Where the 50 mm rod of an electric cylinder leaves its aluminium barrel, this part closes the barrel, guides the rod and keeps dirt out. The barrel is 110 mm square with a 90 mm bore and four M10 threads, 25 mm deep, on an 89 mm square; the rod slides at up to 250 mm/s and twists, running in a bought dry bush, 50 × 55 × 30 mm, behind a wiper of 60 × 7 mm. From inside, 8 mm below the barrel's end face, a buffer ring of 56 to 78 mm bears on the part with up to 59 kN if the drive runs away, the hall is dry but dusty, and 120 are needed a year.

Bush, wiper and barrel must line up, so their seats are turned in two chuckings from a sawn 6061 blank, which is then milled to the barrel's 110 mm square. Aluminium keeps the leg light and expands with the barrel. Black anodising protects it.

An 89.9 mm spigot, 8 mm long, centres the cap in the bore, carries an O-ring and gives the buffer its face. The bush is pressed in from this side against a shoulder 2 mm thick; the wiper goes in from outside, against the shoulder's other face. Together they take 39 mm: the 31 mm body and a round boss of 70 × 6 mm give 37 mm, and the bush reaches 2 mm into the spigot.

Four M10 screws, sunk 11 mm, hold the cap. At 59 kN each takes 14.8 kN, which is 254 MPa over its 58 mm².

The model, in CadQuery:

```python
"""Front cap."""

import cadquery as cq

EDGE = 0.5  # broken edges
LEAD_IN = 1  # chamfer of bores, spigots and threads
METRIC = {4: (0.7, 4.5, 8, 4.5), 5: (0.8, 5.5, 10, 5.5), 6: (1, 6.6, 11, 7), 8: (1.25, 9, 15, 9), 10: (1.5, 11, 17, 11), 14: (2, 15.5, 24, 15), 20: (2.5, 22, 33, 21)}
CAP_Z = 574
CAP_TOP_Z = 605
BARREL_W, BARREL_CORNER, PORT_PITCH = 110, 10, 89  # ISO 15552 size 100 screw pattern
BORE_D = 90
CAP_SPIGOT = 8
SPIGOT_PLAY = 0.1
RING_GROOVE_D = 86
RING_GROOVE_W = 3.3
RING_AT = 4
BOSS_D, BOSS_H = 70, 6
BUSH_D = 55
BUSH_SHOULDER = 2
WIPER_D = 60
WIPER_H = 7
ROD_D = 50
PORTS = [(i * PORT_PITCH / 2, j * PORT_PITCH / 2) for i in (-1, 1) for j in (-1, 1)]

SPIGOT_R = (BORE_D - SPIGOT_PLAY) / 2
CAP_L = CAP_TOP_Z - CAP_Z
BUSH_TOP = CAP_L + BOSS_H - WIPER_H - BUSH_SHOULDER

# block with its boss and spigot
cap = (
    cq.Workplane("XY")
    .rect(BARREL_W, BARREL_W)
    .extrude(CAP_L)
    .edges("|Z")
    .fillet(BARREL_CORNER)
    .faces(">Z")
    .workplane()
    .circle(BOSS_D / 2)
    .extrude(BOSS_H)
    .faces(">Z")
    .edges()
    .chamfer(LEAD_IN)
    .faces("<Z")
    .workplane()
    .circle(SPIGOT_R)
    .extrude(CAP_SPIGOT)
    .faces("<Z")
    .edges()
    .chamfer(LEAD_IN)
)

# O-ring groove
ring_groove = (
    cq.Workplane("XY", origin=(0, 0, -RING_AT))
    .circle(BORE_D / 2)
    .circle(RING_GROOVE_D / 2)
    .extrude(RING_GROOVE_W / 2, both=True)
)
cap = cap.cut(ring_groove)

# rod bore with the seats of wiper and bush
cap = (
    cap.faces(">Z")
    .workplane()
    .cboreHole(ROD_D + 2, WIPER_D, WIPER_H)
    .faces("<Z")
    .workplane()
    .circle(BUSH_D / 2)
    .cutBlind(-(CAP_SPIGOT + BUSH_TOP))
)
cap = cap.faces(">Z").edges(cq.selectors.RadiusNthSelector(0)).chamfer(EDGE)
cap = cap.faces("<Z").edges(cq.selectors.RadiusNthSelector(0)).chamfer(EDGE)

# screw holes
cap = (
    cap.copyWorkplane(cq.Workplane("XY", origin=(0, 0, CAP_L)))
    .pushPoints(PORTS)
    .cboreHole(METRIC[10][1], METRIC[10][2], METRIC[10][3])
)

result = cap
```
